The lock nut on a bearing's clamping sleeve must never unwind, yet a fitter needs to free it with hand tools. This piece sits between ring and nut and locks one to the sleeve.
- Sleeve: 45 mm thread, slit 8 mm wide along its length, on a 40 mm shaft.
- Bearing ring behind: flat face 56 mm across. A seal lip outside that diameter ends 1.3 mm below the face.
- Nut in front: 65 mm across, bearing face 56 mm, then a 30° cone. Four notches, 6 wide and 2.5 deep, run along its edge.
- The nut clamps with about 8 kN; between ring and nut there is 1.25 mm.
- Locking should need no more than 10° of extra turn.
- 20,000 a year.

Someone has to bend the lock by hand, so the washer is stamped from soft DC01, 1.25 mm thick.

A tongue 6 mm wide drops into the sleeve's slit and stops the washer turning. It ends at radius 20.5, 0.5 mm clear of the shaft. The disc is 56 mm across, like both faces that clamp it, so it keeps off the seal lip.

There are 13 tabs. As 13 and 4 share no factor, some tab meets a notch every 360 / 52 = 6.9°, inside the 10° allowed. Each is 5.7 mm wide for the 6 mm notch. They come bent 25° toward the nut: away from the seal, but flatter than the nut's 30° cone, so they don't rub as it turns.

One tab is bent to 90° after tightening. Its inner radius equals the thickness, and it lies 0.25 mm off the notch's floor.

CAD program (FreeCAD, mm):

```python
"""Tab washer, lying on the ring's face at Z = 0, with the nut above. Locked: the tab over the tongue is bent up into a notch of the nut."""

import math
import FreeCAD as App
import Part
from FreeCAD import Vector

WASHER_T, WASHER_BORE, WASHER_D, TONGUE_W, TONGUE_R = 1.25, 45.3, 56, 6, 20.5
TABS, TAB_W, TAB_TIP, TAB_BEND_R, TAB_K = 13, 5.7, 35, WASHER_T, 0.38
TAB_ROOT, TAB_ANGLE, LOCK_ROOT = 28.3, 25, 29


def washer_tab(root, angle):
    a = math.radians(angle)
    bend = a * (TAB_BEND_R + TAB_K * WASHER_T)
    outer_r = TAB_BEND_R + WASHER_T
    start = WASHER_D / 2 - 1
    leg = Vector(math.cos(a), 0, math.sin(a)) * (TAB_TIP - root - bend)

    def knee(r, t):
        return Vector(root + r * math.sin(t), -TAB_W / 2, outer_r - r * math.cos(t))

    p1 = Vector(start, -TAB_W / 2, 0)
    p2 = knee(outer_r, 0)
    p3 = knee(outer_r, a)
    p4 = p3 + leg
    p6 = knee(TAB_BEND_R, a)
    p5 = p6 + leg
    p7 = knee(TAB_BEND_R, 0)
    p8 = Vector(start, -TAB_W / 2, WASHER_T)
    profile = Part.Wire([
        Part.LineSegment(p1, p2).toShape(),
        Part.Arc(p2, knee(outer_r, a / 2), p3).toShape(),
        Part.LineSegment(p3, p4).toShape(),
        Part.LineSegment(p4, p5).toShape(),
        Part.LineSegment(p5, p6).toShape(),
        Part.Arc(p6, knee(TAB_BEND_R, a / 2), p7).toShape(),
        Part.LineSegment(p7, p8).toShape(),
        Part.LineSegment(p8, p1).toShape(),
    ])
    return Part.Face(profile).extrude(Vector(0, TAB_W, 0))


locked = True

tab = washer_tab(TAB_ROOT, TAB_ANGLE)
washer = Part.makeCylinder(WASHER_D / 2, WASHER_T)
washer = washer.cut(Part.makeCylinder(WASHER_BORE / 2, WASHER_T))
tongue = Part.makeBox(TONGUE_W, TONGUE_W, WASHER_T, Vector(TONGUE_R, -TONGUE_W / 2, 0))
tabs = [washer_tab(LOCK_ROOT, 90) if locked else tab]
for i in range(1, TABS):
    tabs.append(tab.rotated(Vector(0, 0, 0), Vector(0, 0, 1), i * 360 / TABS))
washer = washer.multiFuse([tongue] + tabs).removeSplitter()

result = washer
Part.show(result)
```
